The dark face of a dancing robot: a depth camera looks out through it, and the public shouldn't see in. Depths are measured down from the crown, and forward distances from the neck axis.

- Seen from the side, its window in the helmet has edges from depth 55 at 46 mm forward to 50 at 140, and from 126 at 46 to 188 at 140. The rear corners have radii of 8 mm above and 30 mm below.
- The helmet's outside is 120, 144, 158 and 160 mm wide at depths 160, 134, 107 and 81, and reaches 94, 106, 112 and 114 mm forward. Above depth 62 it domes over. Its wall is 2.5 mm, and the visor should lie flush.
- The camera is 90 mm wide, at depth 80, its front 73 mm forward.
- It must survive a fall on the face.
- 300 a year.

A camera has to see through a part that also gets fallen on. That points to polycarbonate, tinted so that the inside stays dark from in front. The surface curves both ways, and it must repeat well enough to lie flush, so it is injection moulded. The mould parts along the visor's edge, which leaves no line across the view.

The outside continues the helmet's skin, with the same 2.5 mm wall. Because the window widens toward the front, the visor goes in from there and seats against the rear edge, which has a gap of 0.05 mm and sets the depth. It is bonded along all its edges, and needs no screws or lugs in the camera's view. The upper and lower edges have a gap of 0.2 mm each, since 0.05 mm is too little there between two moulded parts: over the 107 mm from one edge to the other, each part can be off by 0.15 mm, and the visor would jam and stand about 0.3 mm proud. The two gaps take up 0.4 mm, and both parts together are off by 0.3 mm at most.

In front of the camera the outside stays smooth. A band 0.3 mm deep, about 22 mm high and 98 wide, would mark the sensor's place and cover the camera's whole width. But its upper and lower steps would lie only 11 mm from the camera's axis and 41 mm ahead of its front, so they would cross any view that is over 30 degrees high, and depth cameras of this size commonly see nearly twice that.

CAD program (CadQuery, mm):

```python
"""Visor. X runs up from the neck's output flange, with the crown at HEAD_TOP; Z runs forward from the neck's axis."""

import math
import cadquery as cq

FLANGE_PROUD = 2
HEIGHT, LEG = 1400, 686.5
MOUNT_DEPTH = 46
FRAME_TOP = 444
NECK_FACE = FRAME_TOP + MOUNT_DEPTH + FLANGE_PROUD
COVER_WALL = 2.5

HEAD_TOP = HEIGHT - LEG - NECK_FACE


def section(x, half, n, top, mid, slope):
    """The outline across X at x: half the width at height mid, and up to top. n: 2 an ellipse, 3 full, 6 nearly square. The sides lean in from mid by slope, the draft."""
    high = top - mid
    lean = min(slope * high, 0.6 * half)
    turns = [k * math.pi / 400 for k in range(401)]
    rise = [abs(math.sin(t)) ** (2 / n) if 0 < k < 400 else 0 for k, t in enumerate(turns)]
    fine = [
        cq.Vector(x, (half - lean * r) * math.copysign(abs(math.cos(t)) ** (2 / n), math.cos(t)), mid + high * r)
        for t, r in zip(turns, rise)
    ]
    run = [0]
    for a, b in zip(fine, fine[1:]):
        run.append(run[-1] + (b - a).Length)
    points = [fine[0]]
    for k in range(1, 12):
        s = run[-1] * k / 12
        i = sum(r <= s for r in run) - 1
        points.append(fine[i] + (fine[i + 1] - fine[i]) * ((s - run[i]) / (run[i + 1] - run[i])))
    points.append(fine[-1])
    ways = [cq.Vector(0, -lean, way * high).normalized() * (run[-1] / 12) for way in (1, -1)]
    arch = cq.Edge.makeSpline(points, tangents=ways, parameters=list(range(13)), scale=False)
    base = cq.Edge.makeLine(cq.Vector(x, -half, mid), cq.Vector(x, half, mid))
    return cq.Wire.assembleEdges([arch, base])


def rounded(row, depth):
    """Rows that close the upper end over depth with a dome, from its tip down."""
    x, half, n, high = row
    return [
        (x - depth * (1 - math.sqrt(1 - f * f)), half * f, n, high * f)
        for f in (0.12, 0.2, 0.3, 0.4, 0.5, 0.6, 0.7, 0.8, 0.87, 0.93, 0.97, 0.99, 1)
    ]


def even(rows):
    """Rows at even steps, on curves that pass through the given ones and never overshoot them: a loft through uneven sections bulges."""
    steps = [math.hypot(b[0] - a[0], max(abs(b[1] - a[1]), abs(b[3] - a[3]))) for a, b in zip(rows, rows[1:])]
    rates = [[(v - u) / h for u, v in zip(a, b)] for a, b, h in zip(rows, rows[1:], steps)]
    slopes = [
        rates[0],
        *([2 * p * q / (p + q) if p * q > 0 else 0 for p, q in zip(a, b)] for a, b in zip(rates, rates[1:])),
        rates[-1],
    ]
    out, count = [], min(max(round(sum(steps) / 15), 20), 40)
    for i in range(count):
        s, k = i * sum(steps) / (count - 1), 0
        while k < len(steps) - 1 and s > steps[k]:
            s, k = s - steps[k], k + 1
        t, h = s / steps[k], steps[k]
        out.append(tuple(
            (1 + 2 * t) * (1 - t) ** 2 * a + t * (1 - t) ** 2 * h * p + t * t * (3 - 2 * t) * b + t * t * (t - 1) * h * q
            for a, b, p, q in zip(rows[k], rows[k + 1], slopes[k], slopes[k + 1])
        ))
    return out


def laid(rows, wall, crown, past):
    if wall:
        def inset(k, i):
            a, b = rows[max(k - 1, 0)], rows[min(k + 1, len(rows) - 1)]
            return rows[k][i] - wall * math.hypot(1, (b[i] - a[i]) / (b[0] - a[0]))

        inner = [(r[0], inset(k, 1), r[2], inset(k, 3)) for k, r in enumerate(rows)]
        rows = [(inner[0][0] - past, *inner[0][1:]), *inner[1:]]
    tip = (rows[-1][0] - wall, *rows[-1][1:])
    return even(rows[:-1] + rounded(tip, crown - wall)[::-1])


def body(rows, crown, wall=0.0, past=1.0, draft=1.5):
    """A smooth half solid along X through rows (x, half width, fullness, height), closed by a dome of depth crown at the top.
    With wall: the room inside, which runs past the open end and reaches 1 below the parting."""
    rows = laid(rows, wall, crown, past)
    mid = -1 if wall else 0
    sections = []
    for k, r in enumerate(rows):
        a, b = rows[max(k - 1, 0)], rows[min(k + 1, len(rows) - 1)]
        steep = min(math.hypot(1, abs(b[1] - a[1]) / (b[0] - a[0])), 4)
        sections.append(section(*r, mid, math.tan(math.radians(draft)) * steep))
    return cq.Workplane(obj=cq.Solid.makeLoft(sections))


HELMET = [(HEAD_TOP - depth, *rest) for depth, *rest in (
    (190, 43, 2.3, 64), (176, 50, 2.3, 80), (160, 60, 2.3, 94), (134, 72, 2.4, 106), (107, 79, 2.5, 112), (81, 80, 2.5, 114), (0, 78, 2.4, 112))]
CROWN, VISOR_ROOT = 62, 46


def visor_window(gap, seat=0):
    """The visor's outline from the side; it widens forward, so that the visor seats in the helmet.
    gap: at the upper and lower edges. seat: the gap at the rear edge, which sets the depth."""
    corners = [(HEAD_TOP - depth, z + seat) for depth, z in ((126 - gap, VISOR_ROOT), (55 + gap, VISOR_ROOT), (50 + gap, 140), (188 - gap, 140))]
    return (
        cq.Workplane("XZ")
        .polyline(corners)
        .close()
        .extrude(120, both=True)
        .edges("|Y").edges("<Z").edges("<X")
        .fillet(30)
        .edges("|Y").edges("<Z").edges(">X")
        .fillet(8)
    )


# Smooth all over: a step in front of the camera would cross its view.
skin = body(HELMET, CROWN)
room = body(HELMET, CROWN, COVER_WALL)

result = skin.intersect(visor_window(0.2, 0.05)).cut(room)
```
